The rear bearing of a small motor in an oil-filled drive, 12 × 24 × 6 mm, needs a removable support that keeps the rotor central and lets the bearing slide against a wave washer 1.2 mm high, which pushes with 30 N. The support drops through a 68 mm bore into an aluminium seat 66 mm across and 9 mm deep, and is held by three M3 screws on a 58 mm circle at 30°, 150° and 270°, which also carry a circuit board. Two finished cable plugs, 14 × 4.5 mm, must pass it 21 mm from the axis at 0° and 180°; oil holes of 4 mm continue those of the housing at 21.5 mm, ±90°, and at 29 mm, −75°. Angles run counter-clockwise, seen from the side from which the support drops in. Four a year.

Centring decides the fits. The rim is 65.98 mm in the 66 mm seat, and rim and bearing seat are turned in one chucking, so they share one axis. The part is 6061, like its seat, so the 0.02 mm of play stays the same when the motor warms.

The bearing's pocket is 24.01 mm wide, so the outer ring can slide. It is 7.2 mm deep: 6 for the bearing and 1.2 for the washer. The last 1.8 mm form a lip with a 20 mm opening, on which the washer rests.

Two 17 × 6 mm slots let the plugs through with their contacts on, so the plate can be taken out without cutting the motor's leads. The oil holes carry trapped air onward.

Such a close fit gives no grip for fingers. Two M3 threads at 0° and 180° take two of its own screws and jack the plate out.

CAD program (FreeCAD, mm):

```python
"""Bearing plate."""

import math
import FreeCAD as App
import Part
from FreeCAD import Vector

CLEAR = {3: 3.4, 4: 4.5, 5: 5.5, 6: 6.6, 8: 9}
LEAD_IN = 0.5
ROTOR_BEARING = (12, 24, 6, 15.8)
BEARING_LIP = 20
ROTOR_SEAT = ROTOR_BEARING[1] + 0.01
PLUG_WAY, PLUG_WAY_R = (17, 6), 21  # slots in bearing plate and driver board, which the motor's JST PH plugs pass
TOP_SIDE = -90  # this side is uppermost when the drive lies on its side
OIL_HOLE, OIL_HOLE_R, GALLERY_R, GALLERY_AT = 4, 21.5, 29, TOP_SIDE + 15  # by these trapped air rises past the plate
PLATE_T = 9
PLATE_PCD = 58
PLATE_FIRST = 30
PLATE_SEAT, PLATE_PLAY = 66, 0.02  # smaller than the bore, so that the plate drops freely as far as its seat
PRELOAD = (20.2, 23.6, 0.3, 1.2)  # wave washer behind the rear bearing: bore, outside, sheet, working height


def half_section(*corners):
    """Half the section of a round piece about z, from corners (diameter, z) or (diameter, z, chamfer)."""
    points = [Vector(c[0] / 2, 0, c[1]) for c in corners]
    outline = []
    for k, (corner, p) in enumerate(zip(corners, points)):
        if len(corner) == 3:
            outline += [p + (q - p).normalize() * corner[2] for q in (points[k - 1], points[(k + 1) % len(points)])]
        else:
            outline.append(p)
    return Part.Face(Part.makePolygon(outline + outline[:1]))


def polar(r, angle):
    return r * math.cos(math.radians(angle)), r * math.sin(math.radians(angle))


OIL_WAYS = [polar(GALLERY_R, GALLERY_AT), polar(OIL_HOLE_R, TOP_SIDE), polar(OIL_HOLE_R, -TOP_SIDE)]  # in line through housing and plate


def plug_ways():
    """The motor's leads come up here, with their plugs on."""
    r = PLUG_WAY[1] / 2
    h = PLUG_WAY[0] / 2 - r
    ways = []
    for x in (PLUG_WAY_R, -PLUG_WAY_R):
        a, b = Vector(x + r, -h, 0), Vector(x + r, h, 0)
        c, d = Vector(x - r, h, 0), Vector(x - r, -h, 0)
        outline = [Part.LineSegment(a, b), Part.Arc(b, Vector(x, h + r, 0), c),
                   Part.LineSegment(c, d), Part.Arc(d, Vector(x, -h - r, 0), a)]
        ways.append(Part.Face(Part.Wire([g.toShape() for g in outline])))
    return ways


def hole(diameter, at):
    return Part.makeCylinder(diameter / 2, PLATE_T + 2, Vector(at[0], at[1], -1))


d, seat, floor = PLATE_SEAT - PLATE_PLAY, ROTOR_SEAT, ROTOR_BEARING[2] + PRELOAD[3]
plate = half_section((seat, 0, LEAD_IN), (d, 0, LEAD_IN), (d, PLATE_T, LEAD_IN), (BEARING_LIP, PLATE_T),
                     (BEARING_LIP, floor), (seat, floor)).revolve(Vector(0, 0, 0), Vector(0, 0, 1), 360)
cuts = [hole(CLEAR[3], polar(PLATE_PCD / 2, PLATE_FIRST + k * 120)) for k in range(3)]
cuts += [hole(3, polar(PLATE_PCD / 2, k * 180)) for k in range(2)]  # tapped M3: two of its screws jack the plate out
cuts += [hole(OIL_HOLE, at) for at in OIL_WAYS]
cuts += [way.extrude(Vector(0, 0, PLATE_T)) for way in plug_ways()]

result = plate.cut(cuts)
Part.show(result)
```
